Two of these uprights, 800 a year, stand in a chiller's frame, one at the front left and one, turned half round, at the rear right, each carrying up to 610 N down and 110 N sideways at its lowest rail. Measured up from the foot and in from the outer side, M4 screws enter the end face 14.8 mm in, at 59.5, 79.5, 129.5, 149.5, 387.5, 429.5, 549.5, 699.5, 719.5, 804.5 and 829.5 mm, and 27.3 mm in at 39 mm. Rails are welded to the outer side from 163.5, 451 and 817 mm up, the lowest one's ledge to the inner side at 158.5 mm, and a foot plate below; cover screws reach 4 mm in through the outer side, 6.5 mm behind the end face at 39 and 826.5 mm and 31 mm behind it at 39 mm, and above 450 mm an electrical box slides past 29.8 mm in, and its bolt heads 25 mm in past the mirrored upright at the front right.

One angle serves both corners, because turning it half round swaps front for rear. It carries the threads for both places, and some stay empty in each.

It is laser-cut and folded from 2.5 mm S235, which welds readily to rails and foot plate and gives M4 more than three turns of thread. The side leg is 50 mm deep. The end leg is 24 mm wide, as on the mirrored upright, so the electrical box and its bolt heads can pass. Only the lowest 58 mm widens to 40 mm, to reach the screw 27.3 mm in.

Strength is ample. At the lowest thread above that heel, 110 N × 99 mm on a section modulus of 330 mm³ gives 33 MPa.

The two cover screws 6.5 mm behind the end face would need holes running into the bend, so the corner is notched there instead. The third meets flat sheet and gets a 6.6 mm clearance hole.

The part in FreeCAD (millimetres):

```python
"""Left post. Its length runs along y from the foot, with its outer side at x = 0 and its end face at z = 0. The Z constants and the screws' heights count from the floor."""

import FreeCAD as App
import Part
from FreeCAD import Vector
import math

X, Y, Z = Vector(1, 0, 0), Vector(0, 1, 0), Vector(0, 0, 1)
M4 = (4, 0.7)
CLEAR_M6 = 6.6
WIDTH = 380
DEPTH = 870
SKIN, GAP = 1.2, 0.3  # sheet, and the gap at seams
SIDE_SCREW_YS, LOW_SCREW_Z = (64, 456, 834), 129.5
RETURN_SCREW_Z = 917
BASE_SCREW_X = 157.5
REAR_SCREW_X = 170
REAR_SCREW_ZS = (150, 240, 640, 790, 895)
SHEET = 2.5
BASE_X, BASE_YS, BASE_Z, BASE_H = WIDTH / 2 - 2 * SKIN - GAP, (6, DEPTH), 75, 63
FRAME_PLAY = 2.5  # the frame stands against the front wall of the cabinet's base, and so far off its rear wall
POST_X, POST_YS = BASE_X - SHEET, (BASE_YS[0] + SHEET, BASE_YS[1] - SHEET - FRAME_PLAY)
FLOOR_Z = BASE_Z + SHEET
POST_TOP, POST_SIDE, POST_END, POST_HEEL = 930, 50, 24, 40
SOLE_T = 5
PAD_T = 8
POST_Z = FLOOR_Z + PAD_T + SOLE_T
GAUGE = (-133, 499)
GAUGE_SCREWS = 42
PLATE_SCREW_ZS = (170, 220, 810, 920)
M4X8 = {  # distance from the middle of the cabinet, and height
    "base": [(BASE_SCREW_X, LOW_SCREW_Z)],
    "port plates": [(REAR_SCREW_X, z) for z in PLATE_SCREW_ZS],
    "gauge": [(REAR_SCREW_X, GAUGE[1] + s * GAUGE_SCREWS / 2) for s in (-1, 1)],
    "rear": [(REAR_SCREW_X, z) for z in REAR_SCREW_ZS],
}


def block(xs, ys, zs):
    return Part.makeBox(*(max(v) - min(v) for v in (xs, ys, zs)), Vector(min(xs), min(ys), min(zs)))


def folded(width, length, t, high):
    """A sheet that lies on z = 0, with a flange folded up along x = 0, with an inside radius of t."""
    def bend(r):
        return Vector(-2 * t + r * math.sqrt(0.5), 0, 2 * t - r * math.sqrt(0.5))

    a, b = Vector(-width, 0, 0), Vector(-2 * t, 0, 0)
    c, d = Vector(0, 0, 2 * t), Vector(0, 0, high)
    e, f = Vector(-t, 0, high), Vector(-t, 0, 2 * t)
    g, h = Vector(-2 * t, 0, t), Vector(-width, 0, t)
    profile = Part.Wire([
        Part.makeLine(a, b),
        Part.Arc(b, bend(2 * t), c).toShape(),
        Part.makeLine(c, d),
        Part.makeLine(d, e),
        Part.makeLine(e, f),
        Part.Arc(f, bend(t), g).toShape(),
        Part.makeLine(g, h),
        Part.makeLine(h, a),
    ])
    return Part.Face(profile).extrude(Y * length)


high = POST_TOP - POST_Z
post = folded(POST_HEEL, high, SHEET, POST_SIDE)

cuts = [block((-POST_HEEL - 1, -POST_END), (BASE_H - SOLE_T, high + 1), (-1, SHEET + 1))]
for zs in ((LOW_SCREW_Z - 5, LOW_SCREW_Z + 5), (RETURN_SCREW_Z - 5, POST_TOP + 1)):  # room for the tips of the front panels' screws
    cuts.append(block((-2 * SHEET - 1, 1), [z - POST_Z for z in zs], (-1, 11)))
for screws in M4X8.values():
    for x, z in screws:
        cuts.append(Part.makeCylinder(M4[0] / 2, SHEET + 2, Vector(x - POST_X, z - POST_Z, -1), Z))
side_screw = Vector(-SHEET - 1, LOW_SCREW_Z - POST_Z, POST_YS[1] - SIDE_SCREW_YS[2])
cuts.append(Part.makeCylinder(CLEAR_M6 / 2, SHEET + 2, side_screw, X))

result = post.cut(cuts).removeSplitter()
Part.show(result)
```
